- The moving handle of a hand riveter: it turns a squeeze into a pull on a rod.
- Datum: its pivot; x back along the handle, z up toward the palm, in mm.
- Pivot pin 6.9 mm, between body walls at least 20.7 mm apart. A return spring round the pin needs 11.2 mm of width inside the lever.
- A cross shaft, 11.9 mm in diameter and 20.5 mm long, sits at (-9.1, 10.8) and is pulled with 4.6 kN.
- After assembly, a rod with a 10 mm head goes in through the cross shaft from above and behind, on a line at 48° to x. Its key follows.
- A soft grip slides on from the end and covers the handle from x = 87. The handle's back is at z = 30.5, and it ends by x = 205.
- Worst squeeze: 800 N at x = 190.
- 30,000 a year.

A folded channel gives two walls for the pivots and a closed back for the palm from one strip. It is C45, 1.8 mm thick and 20 mm wide outside, made in a progressive die. The inside bends have a 3 mm radius, about 1.7 thicknesses.

Under the grip the channel is 10.5 mm deep. Its shallowest section, near x = 100, has a section modulus of about 90 mm³, and 800 N x 90 mm gives 800 MPa. Soft C45 yields at less than half of that, so the lever is hardened after forming.

Toward the pivot the walls deepen and end in a rounded boss of 10.5 mm radius round both holes. This leaves about 4.5 mm of metal beyond the cross shaft's hole. Bearing pressure there is 4,560 / (2 x 1.8 x 11.9) = 106 MPa. Both pairs of holes are reamed through both walls together.

An 11 mm notch in the back lets the rod's head and key pass. Small barbs on the edges hold the grip.

The model, in CadQuery:

```python
"""Lever. A folded channel, with holes for the main pin and the cross shaft."""

from math import acos, atan2, cos, hypot, radians, sin, sqrt, tan
import cadquery as cq

OPEN = 15.5
ARM = 14
ARM_LEAD = ARM * tan(radians(OPEN / 2))
PIVOT_D = 7
SHORT_ARM = ((ARM_LEAD - ARM) / sqrt(2), (ARM_LEAD + ARM) / sqrt(2))  # (x, z) from pivot to cross shaft with the rod at 45 degrees to x; the droop below makes that 48
QUENCH_ROOM = 0.05
SHAFT_D = 12
LEVER_DROOP, LEVER_BACK, LEVER_END, LEVER_DEPTH = 3, 30.5, 203, 10.5
LEVER_T, LEVER_W, LEVER_BEND_R, LEVER_FRONT, LEVER_BOSS_R = 1.8, 20, 3, -8, 10.5
NOTCH_W, NOTCH_END = 11, 17.5  # the way in for the rod and its key
PIN_HOLE_D, LEVER_SHAFT_HOLE_D = PIVOT_D + QUENCH_ROOM, SHAFT_D + QUENCH_ROOM
BARBS, BARB_L, BARB_H = (103, 110), 5, 0.8  # they keep the grip on
DROOP = radians(LEVER_DROOP)
LEVER_ARM = (
    SHORT_ARM[0] * cos(DROOP) - SHORT_ARM[1] * sin(DROOP),
    SHORT_ARM[0] * sin(DROOP) + SHORT_ARM[1] * cos(DROOP),
)


def belt(*wheels):
    """A side outline that runs anticlockwise round circles (x, z, r); a negative r makes a hollow.

    The first wheel is a plain corner, with r = 0.
    """
    runs = []
    for (ax, ay, ar), (bx, by, br) in zip(wheels, wheels[1:] + wheels[:1]):
        out = atan2(by - ay, bx - ax) - acos((ar - br) / hypot(bx - ax, by - ay))
        runs.append(((ax + ar * cos(out), ay + ar * sin(out)), (bx + br * cos(out), by + br * sin(out))))
    wire = cq.Workplane("XZ").moveTo(*runs[0][0])
    for (_, end), (following, _) in zip(runs, runs[1:]):
        wire = wire.lineTo(*end)
        if hypot(following[0] - end[0], following[1] - end[1]) > 1e-6:
            wire = wire.tangentArcPoint(following, relative=False)
    return wire.close()


def lever_side():
    """The side outline of the lever, up to its back, drawn through the whole width."""
    edge = LEVER_BACK - LEVER_DEPTH
    side = belt(
        (LEVER_FRONT, LEVER_BACK, 0),
        (LEVER_FRONT - 3, 24.5, -3),
        (*LEVER_ARM, LEVER_BOSS_R),
        (0, 0, LEVER_BOSS_R),
        (13.5, 0, LEVER_BOSS_R),
        (100.5, edge - 60, -60),
        (LEVER_END - 2, edge + 2, 2),
        (LEVER_END, LEVER_BACK, 0),
    ).extrude(LEVER_W, both=True)
    for x in BARBS:
        barb = (
            cq.Workplane("XZ", origin=(x, 0, edge))
            .polyline([(0, 1), (0, -BARB_H), (BARB_L, 0), (BARB_L, 1)])
            .close()
            .extrude(LEVER_W, both=True)
        )
        side = side.union(barb)
    pin_hole = cq.Workplane("XZ").circle(PIN_HOLE_D / 2).extrude(LEVER_W, both=True)
    shaft_hole = cq.Workplane("XZ").center(*LEVER_ARM).circle(LEVER_SHAFT_HOLE_D / 2).extrude(LEVER_W, both=True)
    return side.cut(pin_hole).cut(shaft_hole)


section = cq.Workplane("YZ", origin=(-30, 0, LEVER_BACK - 30))
outer = section.rect(LEVER_W, 60).extrude(LEVER_END + 40).edges("|X").fillet(LEVER_BEND_R + LEVER_T)
inner = (
    section.rect(LEVER_W - 2 * LEVER_T, 60 - 2 * LEVER_T)
    .extrude(LEVER_END + 40)
    .edges("|X")
    .fillet(LEVER_BEND_R)
)
notch = cq.Workplane("XY", origin=(0, 0, LEVER_BACK - 3)).slot2D(2 * NOTCH_END, NOTCH_W).extrude(4)

result = outer.cut(inner).intersect(lever_side()).cut(notch)
```
